Four of these stand in the corners of a drone's battery bay and tie its panels together. Origin: the post's centre, x toward the nearer end of the bay, z up.

The roof and floor plates lie at z ±34. Each is held by an M3 × 8 screw through 2 mm of sheet, at x −4.5, y 0. The bay's end face is at x +10. There, M3 screws enter at z ±24. At the front they hold a panel and the camera bracket; at the rear, the lower one takes the battery tray's thumb screw, which is used at every battery change.

The side wall ends at x −10, and the outer face of the bay's corner is 5 mm from the axis in y.

Worst loads: 20 N along the post from the packs at full thrust, and about 46 N pull on a bracket screw. 800 a year.

The loads are small, so the threads set the size. A 20 × 10 mm bar of 6061, sawn 68 mm long, fills the corner and gives each M3 thread 3.5 mm of metal on its thin side. Sawing also makes the two end faces that space the plates.

All four holes are blind, with 8 mm of full thread, and the drill goes about 11 mm deep. Those from the ends therefore reach the same height as those from the side. They don't meet because the end holes sit at x −4.5, while the side holes stop near x −0.8. That leaves more than 2 mm between them.

The bar is drilled and tapped in a jig, tumbled and anodised. Metal threads matter most at the thumb screw, which is turned at every battery change. All holes lie in the middle of the bar's thickness, so one post serves all four corners.

CAD program (build123d, mm):

```python
"""Bay post."""

from build123d import *

PITCH = {3: 0.5, 4: 0.7}
BAY_H = 68
POST_SIZE = (20, 10)
POST_END_HOLE = 4.5
POST_SIDE_HOLE = 10
ALONG_X = Rot(0, 90, 0)


def lathe_section(points):
    """A half section from (diameter, z) corners."""
    with BuildSketch(Plane.XZ) as section:
        Polygon(*[(d / 2, z) for d, z in points], align=None)
    return section.sketch.faces()


def tapped_hole(m, depth):
    """A blind tapped hole that runs from z = 0 toward -z."""
    core = m - PITCH[m]
    with BuildPart() as hole:
        revolve(lathe_section([(0, 0), (m, 0), (m, -depth), (core, -depth), (core, -depth - 2), (0, -depth - 2 - 0.3 * core)]), Axis.Z)
    return hole.part


POST_TAP = 8
POST_HOLES = [Pos(-POST_END_HOLE, 0, BAY_H / 2), Pos(-POST_END_HOLE, 0, -BAY_H / 2) * Rot(180, 0, 0)] + [Pos(POST_SIZE[0] / 2, 0, z * (BAY_H / 2 - POST_SIDE_HOLE)) * ALONG_X for z in (1, -1)]

hole = tapped_hole(3, POST_TAP)
with BuildPart() as post:
    Box(*POST_SIZE, BAY_H)
    with Locations(*POST_HOLES):
        add(hole, mode=Mode.SUBTRACT)

result = post.part
```
